Background: in a refrigerator door's dispenser, a glass pushes this paddle back to call for ice. All sizes in mm from its pivot axis and mid-width, y up, z forward.
- Saddles, 6.25 bore, 3 thick, at x ±47, open to the rear; fixed caps behind the pins, at z −3.2 and out to x ±48.5, keep them in. The housing window is 81.4 wide.
- Fixed ice spout: outlet centre y −56, z 30, 55 across, widening 4° per side upward, its axis leaning back 12°.
- Wall behind: z −13 at y −60, z 10 at y −172.
- Rest stops at y 29, z −3, out to x ±51. End stops at y 54, z 9, x ±33 to ±41, after 2.9°.
- Switch lever tip: x −47, y 54, z 9.
- Two springs on the pivots; 1.6 mm legs press rearward at y 27, z 0, x −51 and 58.
- Upright glasses must reach it 115 below the outlet.
- 50 N there, push or pull.
- Wet and in view. Yearly need: 100,000.

The glass pushes 172 mm below the pivot while the stops sit 29 and 54 mm above it, so this is a long lever first and a visible face second. A 50 N pull at the tip loads the rest stops with 50 x 172 / 29 = 297 N together.

I mould it in ABS and paint it. The 2.5 mm plate has rims about 3.5 mm thick and four thin ribs behind it, and the rims grow into arms 3.4 mm thick that run on past the pivots as tails. The tails meet the stops and carry fingers for the springs; the left one also has a pad for the switch.

The plate leans 16 degrees, which brings its lower end about 30 mm in front of the pivot, where an upright glass reaches it. It is dished across its width. Its top wraps the spout with a 1.5 mm gap.

The corner beside the pins is the weak spot: I estimate 40 MPa there, close to ABS's yield, so the pull has to be tested.

The part in FreeCAD (millimetres):

```python
"""Ice paddle."""

import FreeCAD as App
import Part
from FreeCAD import Vector
from math import cos, radians, sqrt, tan

WALL, THIN = 2.5, 2
DRAFT, RIB_DRAFT = 1, 0.6
ICE_PIVOT = (108, -90)
PIN_D = 6
PIN_END = 61.5
END_PLAY = 0.4
SADDLE_X = 47
SADDLE_T = 3
SHOULDER_X = SADDLE_X - SADDLE_T / 2 - END_PLAY
LEG_LIP = 3
ICE_W, ICE_TIP, ICE_CORNER_R, ICE_EDGE_R = 79, -172, 6, 1
PLATE, PLATE_TILT, DISH_R = (-59, -2), 16, 190
HORN, SHELF_RAKE, BLEND_R, FUNNEL_GAP = (-46.5, 26), 8, 10, 1.5
ICE_RIM, SPINE, ICE_RIBS, ICE_RIB_PITCH = 4, [(-100, 2.5), (-60, -9), (-46, -12.5), (-8, -3)], 4, 15  # rims and ribs behind the plate
ARM_Y = -40
ARM_T = 3.4
ARM_H = 14
TAIL_H = 9
FINGER_Y = (27, 39)
ICE_ARM = 54
OUTLET, LEAN = (52, -60), 12
OUTLET_D = 55
SPOUT_TAPER = 4
SWITCH_T = 10.3
SWITCH_X = 41.5
RIB = 1.4


def slope(angle):
    return tan(radians(angle))


def tilt(at, angle):
    """A placement at (y, z), turned about the x axis."""
    return App.Placement(Vector(0, *at), App.Rotation(Vector(1, 0, 0), angle))


FUNNEL_AT = tilt((OUTLET[0] - ICE_PIVOT[0], OUTLET[1] - ICE_PIVOT[1]), -LEAN)
HORN_BACK = (HORN[0] + WALL / cos(radians(SHELF_RAKE)), HORN[1])


def rect(width, depth, x=0, y=0):
    """The corners of a rectangle centred on (x, y), anticlockwise."""
    return [(x + s * width / 2, y + t * depth / 2) for s, t in ((-1, -1), (1, -1), (1, 1), (-1, 1))]


def drafted(points, height, draft=DRAFT, radius=0):
    """A prism on an anticlockwise polygon with square corners, narrowing by the draft.

    The radius rounds the outer corners; inner corners open into cones.
    """
    up, rise = Vector(0, 0, 1), Vector(0, 0, height)
    inset = abs(height) * slope(draft)
    corners = [Vector(x, y, 0) for x, y in points]
    faces, ends, bends = [], [], []
    for before, here, after in zip(corners[-1:] + corners, corners, corners[1:] + corners[:1]):
        inward = [up.cross(leg).normalize() for leg in (here - before, after - here)]
        diagonal = inward[0] + inward[1]
        outer = (here - before).cross(after - here).z > 0
        if outer and radius == 0:
            top = here + rise + diagonal * inset
            ends.append([(here, here), (top, top)])
            bends.append([[], []])
            continue
        centre = here + diagonal * radius
        arcs, bend = [], []
        for middle, r in ((centre, radius), (centre + rise, radius - inset)):
            start, end = [middle - n * r for n in inward]
            arcs.append((start, end))
            if r == 0:
                bend.append([])
            else:
                bend.append([Part.Arc(start, middle - diagonal * (r / sqrt(2)), end).toShape()])
        ends.append(arcs)
        bends.append(bend)
        first = 0 if outer else 1
        side = Part.LineSegment(arcs[0][first], arcs[1][first]).toShape()
        faces.append(side.revolve(centre, up, 90))
    rims = ([], [])
    for last, this, bend in zip(ends[-1:] + ends, ends, bends):
        low, high = [(a[1], b[0]) for a, b in zip(last, this)]
        faces.append(Part.Face(Part.makePolygon([low[0], low[1], high[1], high[0], low[0]])))
        for rim, line, arc in zip(rims, (low, high), bend):
            rim.extend([Part.LineSegment(*line).toShape()] + arc)
    for rim in rims:
        faces.append(Part.Face(Part.Wire(rim)))
    shell = Part.makeShell(faces)
    shell.sewShape()
    return Part.makeSolid(shell)


def across(points):
    """A prism across the whole paddle on a polygon of (y, z) points."""
    corners = [Vector(-ICE_W, y, z) for y, z in points]
    return Part.Face(Part.makePolygon(corners + corners[:1])).extrude(Vector(2 * ICE_W, 0, 0))


def mirrored(shape):
    return shape.mirror(Vector(0, 0, 0), Vector(1, 0, 0))


def pins(start):
    """A paddle's two pivot pins, with the webs that set its end play."""
    pin = Part.makeCylinder(PIN_D / 2, PIN_END - start, Vector(start, 0, 0), Vector(1, 0, 0))
    pin = pin.makeChamfer(0.6, [e for e in pin.Edges if e.CenterOfMass.x > PIN_END - 0.1])
    web = drafted(rect(SHOULDER_X - start, PIN_D + 4, (start + SHOULDER_X) / 2), THIN)
    pin = pin.fuse(web)
    return pin.fuse(mirrored(pin))


def ice_front(grow):
    """The air before the ice paddle's dished face and under its horns."""
    side = DISH_R - sqrt((DISH_R + grow) ** 2 - 100**2)
    left, right = Vector(-100, side, -170), Vector(100, side, -170)
    arc = Part.Arc(left, Vector(0, -grow, -170), right).toShape()
    lines = Part.makePolygon([right, Vector(100, 100, -170), Vector(-100, 100, -170), left])
    air = Part.Face(Part.Wire([arc] + lines.Edges)).extrude(Vector(0, 0, 340))
    air.Placement = tilt(PLATE, 90 - PLATE_TILT)
    behind = Part.makeBox(500, 500, 400, Vector(-250, -250, grow))
    behind.Placement = tilt(HORN, -90 - SHELF_RAKE)
    air = air.cut(behind)
    return air.makeFillet(BLEND_R + grow, [e for e in air.Edges if isinstance(e.Curve, Part.Ellipse)])


def spout_r(v):
    return OUTLET_D / 2 + v * slope(SPOUT_TAPER)


def ice_notch():
    """The room that the ice paddle leaves round the funnel's spout."""
    profile = Part.makePolygon([
        Vector(0, -5, 0),
        Vector(0, -5, spout_r(-5) + FUNNEL_GAP),
        Vector(0, 18, spout_r(18) + FUNNEL_GAP),
        Vector(0, 18, 0),
        Vector(0, -5, 0),
    ])
    room = Part.Face(profile).revolve(Vector(0, 0, 0), Vector(0, 1, 0), 360)
    room.Placement = FUNNEL_AT
    return room


def outline(width, height, radius, draft):
    """A rectangle with round corners, from just in front of the plate, extruded rearward."""
    block = drafted(rect(width, height), -50, draft, radius)
    return block.translated(Vector(0, ICE_TIP + 100, HORN[1] + 8))


arm_x, tail_end = ICE_W / 2 - 0.4 - ARM_T / 2, ICE_ARM + 2
toe = (ICE_TIP - 5, PLATE[1] - (ICE_TIP - 5 - PLATE[0]) * slope(PLATE_TILT) - WALL - 0.6)

# rims and ribs behind the plate; the rims grow into the arms
paddle = across(
    [toe, *SPINE, (SPINE[-1][0], 0), (ARM_Y, 0), HORN_BACK, (HORN[0] - 5, HORN[1]), (toe[0], HORN[1] + 10)]
)
ribs = []
for i in range(ICE_RIBS):
    rib = drafted(rect(RIB + 0.2, 130, (i - (ICE_RIBS - 1) / 2) * ICE_RIB_PITCH, -130 / 2), -10)
    rib.Placement = tilt(PLATE, -PLATE_TILT)
    ribs.append(rib)
pocket = outline(ICE_W - 2 * ICE_RIM, 200 - 2 * ICE_RIM, ICE_CORNER_R - ICE_RIM, -RIB_DRAFT)
paddle = paddle.cut(pocket.cut(Part.makeCompound(ribs)))
paddle = paddle.fuse(ice_front(WALL))
paddle = paddle.common(outline(ICE_W, 200, ICE_CORNER_R, RIB_DRAFT))
paddle = paddle.cut(ice_front(0))
paddle = paddle.cut(Part.makeBox(2 * ICE_W, 20, 20, Vector(-ICE_W, HORN[0] - 10, HORN[1])))
paddle = paddle.removeSplitter()
tip = Part.Vertex(0, ICE_TIP, HORN[1] + 8)
dish = min(
    (f for f in paddle.Faces if isinstance(f.Surface, Part.Cylinder)),
    key=lambda f: f.distToShape(tip)[0],
)
paddle = paddle.makeFillet(ICE_EDGE_R, sorted(dish.Edges, key=lambda e: e.CenterOfMass.y)[:-1])
paddle = paddle.cut(ice_notch())

# arms up to the pivots, and on as tails
arm_mid = (ARM_Y - 3 + tail_end) / 2
arms = Part.makeCompound(
    [drafted(rect(ARM_T, tail_end - ARM_Y + 3, x, arm_mid), ARM_H) for x in (-arm_x, arm_x)]
)
over_tails = across([(0, ARM_H), (FINGER_Y[1], TAIL_H), (tail_end, TAIL_H), (tail_end, ARM_H)])
arms = arms.cut(over_tails)

# the left tail works the switch
pad_x = SWITCH_X + SWITCH_T - 1
pad = drafted(
    [
        (-SHOULDER_X, 1),
        (THIN - SHOULDER_X, 1),
        (THIN - SHOULDER_X, ICE_ARM - 2),
        (-arm_x, ICE_ARM - 2),
        (-arm_x, tail_end),
        (-pad_x, tail_end),
        (-pad_x, ICE_ARM - 2),
        (-SHOULDER_X, ICE_ARM - 2),
    ],
    TAIL_H,
)


def floor(x, low, high):
    """A strip of floor from the right arm's inner side out to x."""
    inner = arm_x - ARM_T / 2
    return drafted(rect(x - inner, high - low, (inner + x) / 2, (low + high) / 2), -PIN_D / 2)


# a floor under each tail, with a finger for the spring's leg
floors = floor(arm_x + ARM_T / 2, ARM_Y - 3, tail_end)
floors = floors.fuse(floor(SHOULDER_X, 1, tail_end))
floors = floors.fuse(floor(PIN_END, *FINGER_Y))
floors = floors.fuse(mirrored(floors))
floors = floors.fuse(mirrored(floor(pad_x, ICE_ARM - 2, tail_end))).removeSplitter()
lips = Part.makeCompound([
    drafted(rect(RIB, FINGER_Y[1] - FINGER_Y[0], s * (PIN_END - RIB / 2), sum(FINGER_Y) / 2), LEG_LIP)
    for s in (-1, 1)
])

result = paddle.multiFuse([arms, pad, floors, lips, pins(arm_x)]).removeSplitter()
Part.show(result)
```
